- Purpose: an adjustable stop that limits how far a glue valve's needle opens, set by hand.
- Datum: top face of the valve body, on the needle's axis.
- Above it sits a cap, 20 mm high, whose roof from 12 to 20 mm has an M8 thread. An M8 lock nut, 6.8 mm high, lies on top.
- The needle's end is 2.2 mm across and stands 3 mm above the datum when shut. Normal lift is 1 mm.
- A spring with 13 mm inside diameter surrounds the needle's end.
- The needle strikes with up to 144 N, five times a second.
- Free height: 97 mm above the datum. A neighbouring block stands 15 mm from the axis on one side.
- The cap is hot, and 300 are needed a year.

The cap's M8 thread fixes the diameter, and at 1.25 mm pitch a quarter turn changes the lift by 0.31 mm. That is fine enough for a 1 mm stroke. The 8 mm shank passes inside the 13 mm spring.

It is turned from 303 stainless, which does not rust at this heat. The needle's end presses on 3.8 mm², so 144 N gives 38 MPa at the tip.

The shank is 38 mm long. Set for 1 mm lift, its tip stands at 4 mm and the head's underside at 42 mm. That leaves 15 mm above the lock nut for a spanner. The head is 11 mm across and 6 mm high; its 5.5 mm radius clears the neighbouring block. Its top has a hexagon socket, 5 mm across flats and 3 mm deep; the 49 mm free above the head let a key in. Only fingers could turn a plain round head, and they would burn: the valve works at 180 °C, and the head gets nearly as hot. A relief under the head lets the die run out, and the tip is chamfered to start the thread.

CAD program (CadQuery, mm):

```python
"""Stroke screw. The origin is the middle of its tip, and z runs up to the head; set for 1 mm lift, the tip is 4 mm above the valve body's top face."""

import math
import cadquery as cq

STROKE_SCREW_L = 38
STROKE_SCREW_SOCKET = (5, 3)  # for a hexagon key, as the head is too hot for fingers: across flats, and depth
PITCH = {3: 0.5, 4: 0.7, 5: 0.8, 6: 1, 8: 1.25, 10: 1.5}


def thread_end(d, pitch, tip, shoulder):
    """The profile of a threaded end, from its chamfered tip over the relief to the shoulder."""
    way, root, relief = math.copysign(1, shoulder - tip), round(d - 1.4 * pitch, 1), 2 if pitch <= 1 else 2.5
    return [(root, tip), (d, tip + way * (d - root) / 2), (d, shoulder - way * relief), (root, shoulder - way * relief), (root, shoulder)]


STROKE_SCREW_PROFILE = [*thread_end(8, PITCH[8], 0, STROKE_SCREW_L), (11, STROKE_SCREW_L), (11, STROKE_SCREW_L + 5.5), (10, STROKE_SCREW_L + 6)]
flats, depth = STROKE_SCREW_SOCKET

screw = (
    cq.Workplane("XZ")
    .polyline([(0, 0), *[(d / 2, z) for d, z in STROKE_SCREW_PROFILE], (0, STROKE_SCREW_L + 6)])
    .close()
    .revolve(360, (0, 0), (0, 1))
)
socket = (
    cq.Workplane("XY", origin=(0, 0, STROKE_SCREW_L + 6))
    .polygon(6, flats / math.cos(math.radians(30)))
    .extrude(-depth)
)

result = screw.cut(socket)
```
